This part spreads a humanoid's shoulders from its narrower trunk box and carries the main electrics. Datum: the midplane (x 0) and the part's underside; the box's front is at y −55, its back at y 85.

- Trunk sides below, at x ±64: M4 at y −45, 22, 75.
- Shoulder plates above, 8 mm thick, at x ±122: M4 from below at y −42, −12, 18. Each arm can bend its plate sideways with 60 N m.
- Two 16 mm hoist posts at (±48, 31), M8 from below; together they lift 80 kg.
- Two contactors at (±24, −20), M4 26 mm before and behind.
- Power board, 190 × 60, centred at (0, 70), on 5 mm spacers: M3 at (±62, 45) and (±62, 91). Sockets hang under it at (±85, 67).
- Back cover: M3 at x ±90 in the rear edge.
- Leads from the battery, the computers and the waist pass from below.
- 30 a year.

Everything here sits on one level, so the shelf is a single flat plate of 6061, 8 mm thick and 252 wide, milled in outline with all its holes.

The overhang from the trunk side to the shoulder is the critical place. A window there passes leads and saves mass, and it leaves a strip in front and one behind, together at least 48 mm wide beside the socket's opening. If the shelf alone took an arm's 60 N m, the stress would be 60,000 / (48 × 8² / 6) = 117 MPa, against a yield near 275.

A middle window lets the battery's leads up, and two small ones clear the sockets under the board. The hoist posts stand only 16 mm inside the trunk sides, so lifting hardly bends the plate.

The screws into the trunk sides are sunk 4.2 mm, which puts their heads flush below the power board. The rear edge reaches back to y 97 in the middle, to carry the board's rear screws.

The model, in CadQuery:

```python
"""Shelf, drawn at its height in the robot: its underside is at z = 1290."""

import cadquery as cq

CLEAR = {2: 2.4, 2.5: 2.9, 3: 3.4, 4: 4.5, 5: 5.5, 6: 6.6, 8: 9}  # ISO 273
SIDE_X, FRAME, SIDE_FRONT, SIDE_BACK = 60, 8, -55, 85
SHELF_Z = 1290
SHOULDER_SEAT = 118
SHELF_SCREWS = (-45, 22, 75)
SHOULDER_SCREWS = (-42, -12, 18)
BACK_POSTS = ((90, SHELF_Z + FRAME / 2), (-90, SHELF_Z + FRAME / 2))
POWER_AT = (0, 70)
POWER_HOLES = ((62, 21), (-62, 21), (62, -25), (-62, -25))
POWER_PLUGS = {"pack": (-16, -22), "bus": (16, -22), "minus": (0, -6), "coil": (33, -25), "arm": (56, -14), "leg": (85, -3), "waist": (-53, -3), "head": (56, -3), "brake": (34, 8),
               "logic": (78, 17), "can": (81, -24), "radio": (-81, -24), "stop": (0, 25), "cut-out": (-34, 9)}  # the legs' sockets hang under the board
CONTACTORS = ((24, -20), (-24, -20))
CONTACTOR_HOLES = ((0, 26), (0, -26))
HOIST_POSTS = ((48, 31), (-48, 31))


def both(*points):
    """The points on both sides."""
    return [(s * p[0], *p[1:]) for p in points for s in (1, -1)]


def symmetric(*half):
    """A closed run of corners from its right half."""
    return [*half, *((-p[0], *p[1:]) for p in reversed(half) if p[0])]


def outline(*corners):
    """A plate whose corners (u, v, radius) are rounded."""
    plate = cq.Workplane("XY", origin=(0, 0, SHELF_Z)).polyline([c[:2] for c in corners]).close().extrude(FRAME)
    for u, v, r in corners:
        plate = plate.edges(cq.selectors.NearestToPointSelector((u, v, SHELF_Z + FRAME / 2))).fillet(r)
    return plate


def rect(u0, u1, v0, v1, r):
    """A rounded rectangle through the shelf's thickness."""
    centre = ((u0 + u1) / 2, (v0 + v1) / 2, SHELF_Z)
    return cq.Workplane("XY", origin=centre).rect(u1 - u0, v1 - v0).extrude(FRAME).edges("|Z").fillet(r)


SIDE_MIDDLE, SHELF_TOP = SIDE_X + FRAME / 2, SHELF_Z + FRAME
SHOULDER_MIDDLE = SHOULDER_SEAT + FRAME / 2


def shifted(points, centre):
    return [(u + centre[0], v + centre[1]) for u, v in points]


w = SHOULDER_SEAT + FRAME
piece = outline(*symmetric((w, SIDE_FRONT, 4), (w, 34, 10), (100, SIDE_BACK, 4), (76, SIDE_BACK, 6), (72, 97, 6)))
piece = piece.cut(rect(76, 110, -38, 40, 9)).cut(rect(-110, -76, -38, 40, 9)).cut(rect(-35, 35, 11, 78, 9))
for x, y in shifted(both(POWER_PLUGS["leg"]), POWER_AT):
    piece = piece.cut(rect(x - 11, x + 11, y - 8, y + 5.5, 5.2))

piece = (
    piece.copyWorkplane(cq.Workplane("XY", origin=(0, 0, SHELF_TOP)))
    .pushPoints(both(*((SIDE_MIDDLE, y) for y in SHELF_SCREWS)))
    .cboreHole(CLEAR[4], 7.5, 4.2)
    .pushPoints(both(*((SHOULDER_MIDDLE, y) for y in SHOULDER_SCREWS)))
    .hole(CLEAR[4])
    .pushPoints(shifted(POWER_HOLES, POWER_AT))
    .hole(3)  # M3
    .pushPoints([p for at in CONTACTORS for p in shifted(CONTACTOR_HOLES, at)])
    .hole(4)  # M4
    .pushPoints(HOIST_POSTS)
    .hole(CLEAR[8])
)
back_holes = cq.Workplane("XZ", origin=(0, SIDE_BACK, 0)).pushPoints(BACK_POSTS).circle(3 / 2).extrude(10)  # M3

result = piece.cut(back_holes)
```
